Design the floor and sides of a drone's battery bay. The battery is 34 mm wide, 15 high and 105 long, weighs 113 g and slides in from the tail until its nose is at y −62. Allow 1 mm above it for swelling.

Datum: x from the centre plane, y toward the tail, z up from the ground on which the drone stands.

- Shell ledges at z 22.6: near y −59 at x ±9; at y 7 from x ±15 outward; at y 39, 25 mm wide.
- Four bosses at z 22.6 with 1.1 mm pilots: x ±20.9, y 17 and −24.
- Circuit-board posts, 4.2 mm across, rise past at x ±19.8, y 41, 11.7 and −50.
- A flat lid rests on your part, with its underside at z 39.7.
- A warm video board lies below, its top face at z 19.3.

A hard landing presses the battery down with 11 N. Build rate: 50,000 a year.

Height settles the floor. From the ledges to the lid is 17.1 mm; the battery and its swelling take 16, so the floor can be 1 mm thick and leaves 1.1 mm above the battery.

A floor that thin needs stiffening, and the side rails do it. They rise 16.1 mm to carry the lid, and stand 35.4 mm apart at the floor, 0.7 mm clear of the battery each side. Each rail stops between y 8 and 15.4, where a post passes. A 0.6 mm fillet runs round the rails' feet, and the floor extends 0.7 mm beyond them (0.9 mm beyond the rails' tops).

I mould it in ABS, drawn upward, with 0.6° of draft on the rails. Four ears take 1.4 mm screws into the bosses. Six openings, 8 × 20 mm, lie over the video board, but the battery covers them all: air can't rise through them, and the heat that passes them warms the battery. Before release, measure the battery at the end of a full flight in hot weather; it must stay under its maker's limit, commonly 60 °C. At the tail the floor turns down 1.7 mm over 3 mm and the rails' ends are bevelled, so the battery finds its way in.

CAD program (build123d, mm):

```python
"""Battery tray. Its underside is z 0 here and lies at z 22.6 in the drone; x and y are the drone's."""

import math
from build123d import *

BODY_MID = -10
BOARD_HOLE = 1.6
DRAFT = 0.6
PACK_FRONT = -62
TRAY_Z, TRAY_FLOOR, TRAY_WALL, TRAY_HALF, TRAY_REAR, RAIL_SPANS = 22.6, 1, 1.2, 17.7, 40, [(-46, 8), (15.4, 37)]
RAIL_FILLET, RAIL_LEDGE = 0.6, 0.9  # round each rail's foot, and the floor that carries it
LID_Z = 39.7
RAMP = (3, 1.7)
TRAY_EARS = [(sx * 20.9, y) for sx in (1, -1) for y in (17, -24)]


def ramp(y, z, thick, half, way):
    """A tongue that runs on from the end of a plate toward the tail, down (-1) or up (1)."""
    length, rise = RAMP
    with BuildPart() as tongue:
        with BuildSketch(Plane.YZ):
            Polygon((y, z), (y + length, z + way * rise), (y + length - 0.1, z + way * rise + thick), (y, z + thick), align=None)
        extrude(amount=half, both=True)
    return tongue.part


def rail(span):
    """A side wall of the bay, bevelled where the pack meets its end."""
    rings = []
    for z, m in ((LID_Z - TRAY_Z, 0), (0.5, (LID_Z - TRAY_Z) * math.tan(math.radians(DRAFT)))):
        inner, outer, front, rear = TRAY_HALF + 0.2 - m, TRAY_HALF + TRAY_WALL + m, span[0] - m, span[1] + m
        rings.append(Wire.make_polygon([(x, y, z) for x, y in ((inner, front), (outer, front), (outer, rear), (inner + 0.5, rear), (inner, rear - 2))]))
    return Solid.make_loft(rings, ruled=True)


front, outer = PACK_FRONT + 0.5, TRAY_HALF + TRAY_WALL
with BuildPart() as tray:
    with BuildSketch():
        with Locations((0, (front + TRAY_REAR) / 2)):
            Rectangle(2 * TRAY_HALF - 2, TRAY_REAR - front)
        for span in RAIL_SPANS:
            with Locations((0, sum(span) / 2)):
                Rectangle(2 * (outer + RAIL_LEDGE), span[1] - span[0] + 2 * RAIL_LEDGE)
        for x, y in TRAY_EARS:
            with Locations((x - math.copysign(2, x), y)):
                SlotOverall(8.6, 4.6)
        with Locations(TRAY_EARS):
            Circle(BOARD_HOLE / 2, mode=Mode.SUBTRACT)
        with Locations((0, BODY_MID)), GridLocations(15, 29, 2, 3):  # windows over the video board, under the battery
            RectangleRounded(8, 20, 3, mode=Mode.SUBTRACT)
    extrude(amount=TRAY_FLOOR)
    add(ramp(TRAY_REAR, 0, TRAY_FLOOR, TRAY_HALF - 1, -1))
    add([side for span in RAIL_SPANS for side in (rail(span), rail(span).mirror(Plane.YZ))])
    floor = tray.faces().filter_by(Plane.XY).filter_by_position(Axis.Z, TRAY_FLOOR - 0.01, TRAY_FLOOR + 0.01)[0]
    feet = [wire for wire in floor.inner_wires() if TRAY_HALF < abs(wire.bounding_box().center().X) < outer]
    fillet([edge for wire in feet for edge in wire.edges()], RAIL_FILLET)

result = tray.part
```
